A measuring glove is shown on a hand form. This piece is the outer length of a form's finger and fills the glove's rigid thimble. Datum: the thimble's pivot axis; z runs to the tip, and the pad side is at negative y.

- Room in the thimble: 22.5 mm wide at z 20; 21.6 mm and y -16.4 to -1.7 at z 33; 17.2 mm and -12.2 to -1.2 at z 44. It ends at z 51.5. The mouth is slanted: the wall begins at z 10 on the nail side, at y -2.5, and only at z 28 on the pad side.
- The pivot, 7.8 mm in diameter, crosses behind the finger. A metal tongue reaches y -3.6 up to z 19.4.
- A leaf on the nail side, free at y -4.6 near z 42, must press the finger onto the pad.
- The finger's lower length, about 21 mm wide, meets it on a plane through the axis that falls 45° toward the pad side. The two are bonded there and must bend.
- The thimble goes on and off by hand.
- 1,200 a year.

The piece has to fill a rigid thimble, yet yield to a leaf and bend at its root. Self-skinning foam does this and comes out of a two-part mould with a closed surface, so it needs no cover.

The shape is one smooth body through oval sections, a little smaller than the room: 20.5 mm wide at z 20, where there are 22.5, and 19.9 mm at z 33, where there are 21.6. On the pad side the gap is only 0.1 mm at z 33 and 0.2 mm at z 44, so the thimble sits without rattling. The nail side lies near y -1.5 at z 42. The leaf would rest 3 mm deeper, so leaf and foam press against each other.

Up to z 19.4 the back stays at y -3.7 or lower, clear of the tongue. Beside the pivot it lies near y -4.2, clear of the 3.9 mm radius. The lower end is cut flat at 45° through the axis. This gives a long face to bond, and the finger bends there.

CAD program (FreeCAD, mm):

```python
"""Display fingertip."""

import math
import FreeCAD as App
import Part
from FreeCAD import Vector

FINGER_FORM = [(-56, 1.2, 3, -22, -18), (-53.5, 1.2, 6, -23.4, -14.6), (-48, 1.2, 8.4, -23.4, -10), (-41, 1.2, 9.8, -21, -5.2), (-33, 1.2, 10.4, -18.8, -2), (-22, 1.2, 10.7, -19, -1.8), (-3, 0.8, 10.7, -21, -4.2), (16, 0, 10.3, -20.9, -3.9),
               (27, 0, 10.2, -19.6, -2.8), (34, 0, 9.9, -15.8, -1.9), (44, 0, 8.2, -12, -1.4), (48.5, 0, 5.8, -9.7, -1.9), (50.6, 0, 2.6, -7.2, -3.6)]
FINGER_CREASE = 225  # each digit is in two lengths, which part along this heading from the outer axis; they are bonded there and bend as one


def polar(r, angle, about=(0, 0)):
    return about[0] + r * math.cos(math.radians(angle)), about[1] + r * math.sin(math.radians(angle))


def even(rows, count):
    """Rows at even steps, on curves that pass through the given ones and never overshoot them."""
    steps = [math.hypot(b[0] - a[0], max(abs(v - u) for u, v in zip(a[1:5], b[1:5]))) for a, b in zip(rows, rows[1:])]
    rates = [[(v - u) / h for u, v in zip(a, b)] for a, b, h in zip(rows, rows[1:], steps)]
    slopes = [rates[0], *([2 * p * q / (p + q) if p * q > 0 else 0 for p, q in zip(a, b)] for a, b in zip(rates, rates[1:])), rates[-1]]
    run, out = [sum(steps[:i]) for i in range(len(steps) + 1)], []
    for i in range(count):
        s = i * run[-1] / (count - 1)
        k = min(sum(1 for start in run if start <= s) - 1, len(steps) - 1)
        t, h = (s - run[k]) / steps[k], steps[k]
        out.append([(1 + 2 * t) * (1 - t) ** 2 * a + t * (1 - t) ** 2 * h * p + t * t * (3 - 2 * t) * b + t * t * (t - 1) * h * q for a, b, p, q in zip(rows[k], rows[k + 1], slopes[k], slopes[k + 1])])
    return out


def oval(at, u0, u1, v0, v1, full, points=24):
    """A closed section. full: 2 is an ellipse and 3 is fuller."""
    ring = []
    for k in range(points):
        c, s = polar(1, 90 + 360 * k / points)
        r = (abs(c) ** full + abs(s) ** full) ** (-1 / full)
        ring.append(Vector((u0 + u1 + (u1 - u0) * r * c) / 2, (v0 + v1 + (v1 - v0) * r * s) / 2, at))
    curve = Part.BSplineCurve()
    curve.interpolate(Points=ring, PeriodicFlag=True, Parameters=[float(k) for k in range(points + 1)])
    return Part.Wire([curve.toShape()])


def body(rows, full=2.3, count=16):
    """A smooth solid through rows: place, u from, u to, v from, v to."""
    return Part.makeLoft([oval(*r, full) for r in even(rows, count)], True, False, False, 8)


digit = body([(z, x - w, x + w, front, back) for z, x, w, front, back in FINGER_FORM], 2.15, 30)

below = Part.makeBox(60, 180, 90, Vector(-30, -90, 0))
below.rotate(Vector(0, 0, 0), Vector(1, 0, 0), FINGER_CREASE)

result = digit.cut(below)
Part.show(result)
```
